- Bears the climbing run of a conveyor's chain, one rail along each side wall. Each magnet bar weighs 2.5 kg and hangs between two chains.
- Datum in mm: x from the tail edge, z above the floor, y from the centreline.
- Pin line: level at z 114.8 to x 415, up to 60° at radius 482, 765 straight, then over the crown at radius 483.
- Rollers are 19.05 in diameter, 9.53 wide and 31.75 apart, at y 99.5. The rail sits under a web's edge, 9.6 below the pin line.
- The walls' inner faces are at y 114.5, the bars' ends at y 89.
- Tail sprocket: tips at radius 46, axle at z 73.3 and never ahead of x 169. Head sprocket: tips at radius 82 about x 1824, z 1135.
- A jam tightens each chain to about 1 kN. The rollers are oiled and run one way, two shifts a day.
- Make 300 a year.

Over the crown the chain's own tension presses it down. In a jam that is 1000 x 31.75 / 483 = 66 N on each roller, besides the bars' weight. The rollers run on this strip over two shifts a day, so I chose S355, 3 mm thick. It is laser cut and then rolled to the chain's line, which needs no tooling for a length of 2.11 m.

At 22 wide it reaches from the wall to 2.2 beyond the roller's inner edge. The bars' ends pass 3.5 from it.

Both ends keep clear of the sprockets. The full-height track begins at x 254, and its lead-in tip stays about 20 from the tail teeth even with the axle fully ahead. The upper end stops about 14 short of the head sprocket's tips.

The entry dips by 12° over 20 mm, so rollers ride up onto it instead of striking an edge. Both corners there are cropped by 18 x 5, to let the bars in. The strip is symmetrical, so one part fits either wall.

The model, in FreeCAD:

```python
"""Carry rail. Its origin lies on the pin line where the full-height track begins, at x 254 and z 114.8 of the brief, and midway across the strip, at y 103.5 on either side."""

from math import copysign, cos, degrees, pi, radians, sin, tan
import FreeCAD as App
import Part
from FreeCAD import Vector

SIDES = NEAR, FAR = -1, 1
INFEED_Z, CROWN_Z = 140, 1283
TAIL_WALL_X, INFEED_L = 25, 394
INCLINE, DROOP = 60, 27  # degrees: the rise, the fall past the crown
LOWER_R, UPPER_R, NOSE_R = 457, 508, 101.6
PITCH = 31.75
ROLLER_D = 19.05
HEAD_TEETH = 15
RAIL_W = 22  # the sprockets keep the taut chains in line, and the bars' ends 3.5 clear of the rails' edges
RAIL_T, RAIL_HEAD_GAP = 3, 70
TRACK_X, CARRY_X = 90, 254  # where the pitch line is reckoned from, and where the rail reaches its full height, ahead of the tail sprocket
FLARE_L, FLARE, FLARE_R, RAIL_TAPER = 20, 12, 12, (18, 5)  # a rail's lead-in: length, degrees and radius for the rollers, and its taper in plan for the bars
AIR_GAP, INCLINE_GAP = 7, 3.5  # from the bars to the fixed bed above them, on which the work slides: under the infeed and at the sprockets, where a bar's corners swing out; and on the incline, where the work needs the pull


class Route:
    """A line of straights and arcs in the side view. A leg is a length, or (radius, degrees turned to the left)."""

    def __init__(self, *legs, start=(0, 0, 0)):
        self.start, self.legs, self.marks = start, legs, [0]
        for leg in legs:
            self.marks.append(self.marks[-1] + (leg[0] * radians(abs(leg[1])) if isinstance(leg, tuple) else leg))
        self.length = self.marks[-1]

    def pose(self, s, rise=0):
        """x, z and heading at s along the line, rise to its left."""
        x, z, heading = self.start
        a = radians(heading)
        for leg, s0, s1 in zip(self.legs, self.marks, self.marks[1:]):
            run = min(s, s1) - s0
            if run <= 0:
                break
            if isinstance(leg, tuple):
                r = copysign(leg[0], leg[1])
                x, z, a = x + r * (sin(a + run / r) - sin(a)), z - r * (cos(a + run / r) - cos(a)), a + run / r
            else:
                x, z = x + run * cos(a), z + run * sin(a)
        return x - rise * sin(a), z + rise * cos(a), degrees(a)

    def point(self, s, rise=0, y=0):
        x, z, _ = self.pose(s, rise)
        return Vector(x, y, z)

    def seat(self, s, y=0, rise=0):
        """A place on the line: x along it, z to its left."""
        x, z, heading = self.pose(s, rise)
        return App.Placement(Vector(x, y, z), App.Rotation(Vector(0, 1, 0), -heading))

    def spans(self, s0, s1):
        return [(leg, max(a, s0), min(b, s1)) for leg, a, b in zip(self.legs, self.marks, self.marks[1:]) if min(b, s1) - max(a, s0) > 1e-6]

    def stretch(self, s0, s1):
        """The part from s0 to s1, starting at the origin along x."""
        return Route(*[(leg[0], copysign(degrees((b - a) / leg[0]), leg[1])) if isinstance(leg, tuple) else b - a for leg, a, b in self.spans(s0, s1)])

    def edges(self, s0, s1, rise, y=0):
        return [Part.Arc(*(self.point(s, rise, y) for s in (a, (a + b) / 2, b))).toShape() if isinstance(leg, tuple)
                else Part.LineSegment(self.point(a, rise, y), self.point(b, rise, y)).toShape() for leg, a, b in self.spans(s0, s1)]

    def band(self, low, high, y=0):
        """The section of a sheet that follows the line between two rises."""
        first, last = [Part.LineSegment(self.point(s, low, y), self.point(s, high, y)).toShape() for s in (0, self.length)]
        return Part.Face(Part.Wire(self.edges(0, self.length, low, y) + [last] + self.edges(0, self.length, high, y)[::-1] + [first]))


SLOPE = radians(INCLINE)
INCLINE_L = (CROWN_Z - INFEED_Z - (LOWER_R + UPPER_R) * (1 - cos(SLOPE))) / sin(SLOPE)
CURVE_S = TAIL_WALL_X + INFEED_L
HEAD_R = PITCH / 2 / sin(pi / HEAD_TEETH)
CHAIN_DEPTH = NOSE_R - HEAD_R


def carry_run(tail_x):
    """The chains' pitch line from the tail to the end of the crown."""
    lift, crown = AIR_GAP - INCLINE_GAP, radians(INCLINE + DROOP)  # the chains near the bed through the lower curve, and fall away over the crown
    return Route(CURVE_S - tail_x - lift / sin(SLOPE), (LOWER_R + CHAIN_DEPTH, INCLINE), INCLINE_L + lift / tan(SLOPE) - lift / tan(crown),
                 (UPPER_R - CHAIN_DEPTH, -INCLINE - DROOP))


ON_ROLLER = ROLLER_D / 2 + 0.05
TRACK = carry_run(TRACK_X)
CARRY_RAIL = (CARRY_X - TRACK_X, TRACK.length - RAIL_HEAD_GAP, -ON_ROLLER - RAIL_T)


def rail_line(s0, s1, rise):
    """The middle line of a rail beside the pitch line, with its lead-in flared away from the chain."""
    middle, away = rise + RAIL_T / 2, copysign(FLARE, rise)
    lead_in = Route(FLARE_L, (FLARE_R, away), start=(0, 0, -away))
    x, z, _ = lead_in.pose(lead_in.length)
    legs = [(leg[0] - middle * copysign(1, leg[1]), leg[1]) if isinstance(leg, tuple) else leg for leg in TRACK.stretch(s0, s1).legs]
    return Route(*lead_in.legs, *legs, start=(-x, middle - z, -away))


def rail_taper(side):
    """The corner that is cropped off that side of a rail's tip."""
    length, width = RAIL_TAPER
    corners = [Vector(0, 0, -RAIL_T), Vector(0, -side * width, -RAIL_T), Vector(length, 0, -RAIL_T)]
    return Part.Face(Part.makePolygon(corners + corners[:1])).extrude(Vector(0, 0, 2 * RAIL_T))


line = rail_line(*CARRY_RAIL)
strip = line.band(-RAIL_T / 2, RAIL_T / 2, -RAIL_W / 2).extrude(Vector(0, RAIL_W, 0))
for side in SIDES:
    strip = strip.cut(rail_taper(side).transformed(line.seat(0, side * RAIL_W / 2).toMatrix()))

result = strip
Part.show(result)
```
